We need the fixed rim round a hinged control lid, on top of a vehicle's three-faceted nose. Points are (x from the centreline, y rearwards from the nose's front).

- The nose's face is 2 mm sheet whose outside runs through (±81, 0) and (±210, 64); the rim ends flush with its top edge. The side walls' inner faces are at x ±205.
- The lid is 2 mm thick and lies flush. Its corners are (±76.8, 18), (±189, 73.7) and (±189, 263.5).
- Two hinges screw down through the rim into a bar below, with M4 at x ±128 and ±152, y 277. One more M4 goes in at (0, 282).
- The deck's upright front edge stands over y 292 to 295, 1 mm higher.
- The bar takes the hinges' moment.
- The shut lid lies on four small tabs, which are welded under the rim.
- Hands reach in here daily. 300 a year.

With the hinge moment in the bar, the rim only closes the top, frames the lid and holds its tabs. 2 mm S235, as thick as the lid, is enough. It is laser-cut in one piece, welded inside the nose's face and between the walls, and powder coated.

The outer edge follows the face's inner side. The opening leaves 1 mm round the lid, with 2 mm corner radii. That makes a rim 15 wide at the front and sides and 30.5 at the rear, where the hinges sit. The rear edge runs on to y 295, under the full thickness of the deck's edge, so no slit opens there from above.

The five holes are 4.5, plain clearance for M4, because the threads are in the bar. Hands reach through the opening daily, and plain laser-cut edges would be sharp there, so a 0.3 mm chamfer runs all round it, on the upper and the lower edge. It is made before welding, while the tabs don't yet cover parts of the lower edge.

CAD program (build123d, mm):

```python
"""Nose top."""

import math
from build123d import *

T2 = 2
T3 = 3
T5 = 5
CLEAR = {3: 3.4, 4: 4.5, 5: 5.5, 6: 6.6, 8: 9, 10: 11}  # ISO 273 clearance holes
EDGE_BREAK = 0.3  # on the opening's cut edges, where hands reach through
WIDTH = 420
INNER = WIDTH - 2 * T5
FACET = 162
SWEEP = 64
NOSE_ANGLE = math.atan2(SWEEP, (WIDTH - FACET) / 2)
STEP_Y = 292
LID_W, LID_INSET, LID_GAP = 378, 18, 1
HINGE_X = 140
HINGE_Y = 264
HINGE_HOLES = (24, 13)  # apart, and from the pin
TOP_SCREW_Y = 282


def both_sides(*half):
    """An outline that is symmetric about x = 0, from its half."""
    return [*half, *[(-x, y) for x, y in reversed(half)]]


def outline(points, radius=0):
    with BuildSketch() as sketch:
        with BuildLine():
            Polyline(*points, close=True)
        make_face()
        if radius:
            fillet(sketch.vertices(), radius)
    return sketch.sketch


def nose_outline(inset, width, rear):
    """The plan of the nose, drawn in from its three facets."""
    corner = FACET / 2 - inset * math.tan(NOSE_ANGLE / 2)
    return both_sides((corner, inset), (width / 2, inset + (width / 2 - corner) * math.tan(NOSE_ANGLE)), (width / 2, rear))


def hinge_screws(side):
    return [(s * HINGE_X + k * HINGE_HOLES[0] / 2, HINGE_Y + side * HINGE_HOLES[1]) for s in (1, -1) for k in (-1, 1)]


with BuildPart() as top:
    extrude(outline(nose_outline(T2, INNER, STEP_Y + T3), T2), T2, dir=(0, 0, 1))
    extrude(outline(nose_outline(LID_INSET - LID_GAP, LID_W + 2 * LID_GAP, HINGE_Y + LID_GAP / 2), 2), T2, dir=(0, 0, 1), mode=Mode.SUBTRACT)
    # the opening's upper and lower edges, while it is the only hole
    chamfer([edge for face in top.faces().filter_by(Axis.Z) for wire in face.inner_wires() for edge in wire.edges()], EDGE_BREAK)
    with Locations(*hinge_screws(1), (0, TOP_SCREW_Y)):
        Hole(CLEAR[4] / 2)

result = top.part
```
